This rod joins a gripper's 16 mm piston to the two levers that move its fingers. All positions are from its shoulder, forward positive.

- The shoulder clamps a washer in a seat 8 mm across. The piston's M5 thread starts at -1 mm and is 8.3 mm deep.
- The rod strokes 3.3 mm through an 8 H7 guide and an 8 x 11 mm U-cup. Between them they touch it from 2.5 to 11 mm over the stroke.
- At 16.4 mm a pressed cross pin, 2.5 mm in diameter and 6.8 mm long over its round ends, carries both levers. Together they are 3.6 mm thick there.
- Fully out, a wall stands at 19.5 mm.

Rod and pin are fitted as one, pin end first, through the seal. Air loads it with 141 N pushing and 106 N pulling. The air is dry; we build 3,000 a year.

The seal sets the surface: 7.95 mm in diameter, ground centreless to Ra 0.2. Stainless 303 turns easily and won't rust under the lip.

The pin has to pass the seal, so the front 6.8 mm is necked to 7 mm. The 6.8 mm pin then lies inside the neck and can't cut the lip, and a 20 degree cone behind the neck opens the seal gently. The full diameter runs to 10.9 mm, enough for the seal at both ends of the stroke.

A slot 4 mm wide and 6.5 mm deep takes the levers with 0.2 mm on each side. The pin hole is reamed to 2.48 mm for the press fit. The rod ends 2.6 mm beyond the pin, 0.5 mm short of the wall.

The M5 thread has a 3.8 mm relief under the shoulder, so that the shoulder seats fully. The weakest section in tension is beside the pin: 106 N over about 5 mm² is 21 MPa.

CAD program (CadQuery, mm):

```python
"""Rod. Origin at the shoulder."""

import cadquery as cq

LENGTH = 53  # rear face to guide face
OPEN_GAP = 6  # between the finger bases, which meet when shut
FINGER_STROKE = OPEN_GAP / 2
MOUTH = 0.2  # chamfer at the shoulder's rim
EDGE = 0.3  # chamfer at the front end and the pin hole
BORE_L = 27
ROD_BORE_D = 8  # H7
SHAFT_X = 10
SHAFT_Z = 40
PIN_SUNK = 4  # of the pin in each finger, behind the guide face
ARM_IN = SHAFT_X
ARM_OUT = LENGTH - PIN_SUNK - SHAFT_Z
PISTON_STROKE = FINGER_STROKE * ARM_IN / ARM_OUT
OVERTRAVEL = 0.2  # of the piston, before its bumper lands: it takes up the pins' play, so that the fingers open fully
ROD_PIN_D = 2.5
BUMPER_T = 1
KEEPER_T = 1.5
KEEPER_SEAT = 0.5
PISTON_L = 11
PISTON_Z = BORE_L - OVERTRAVEL - BUMPER_T - KEEPER_T - PISTON_L  # its rear face, open
ROD_D = ROD_BORE_D - 0.05
ROD_M, ROD_THREAD_L, ROD_RELIEF_D, ROD_RELIEF_W = 5, 8, 3.8, 1.5  # screwed into the piston with thread locker
ROD_Z = PISTON_Z + PISTON_L + KEEPER_T - KEEPER_SEAT  # its shoulder, open
ROD_PIN_Z = SHAFT_Z + PISTON_STROKE / 2 - ROD_Z
ROD_PIN_HOLE_D = ROD_PIN_D - 0.02
ROD_NOSE = 2.6  # beyond the pin
ROD_L = ROD_PIN_Z + ROD_NOSE
ROD_SLOT_W, ROD_SLOT_DEPTH = 4, 6.5
ROD_NECK_D, ROD_NECK_L = 7, 6.8  # slot and pin lie in this neck, which passes 0.3 clear of the rod seal's lip
ROD_LEAD = 1.3  # a 20 degree cone from the neck opens the lip

r, t, relief, neck = ROD_D / 2, ROD_M / 2, ROD_RELIEF_D / 2, ROD_NECK_D / 2
profile = [
    (0, -ROD_THREAD_L), (relief, -ROD_THREAD_L), (t, -ROD_THREAD_L + t - relief), (t, -ROD_RELIEF_W), (relief, -ROD_RELIEF_W),
    (relief, 0), (r - MOUTH, 0), (r, MOUTH), (r, ROD_L - ROD_NECK_L - ROD_LEAD), (neck, ROD_L - ROD_NECK_L),
    (neck, ROD_L - EDGE), (neck - EDGE, ROD_L), (0, ROD_L),
]
slot = (
    cq.Workplane("XY", origin=(0, 0, ROD_L - ROD_SLOT_DEPTH))
    .box(ROD_D, ROD_SLOT_W, ROD_SLOT_DEPTH, centered=(True, True, False))
)

rod = (
    cq.Workplane("XZ")
    .polyline(profile).close()
    .revolve(360, (0, 0), (0, 1))
    .cut(slot)
    .copyWorkplane(cq.Workplane("ZX", origin=(0, ROD_NECK_D / 2, ROD_PIN_Z)))
    .cskHole(ROD_PIN_HOLE_D, ROD_PIN_HOLE_D + 2 * EDGE, 90)
)

result = rod
```
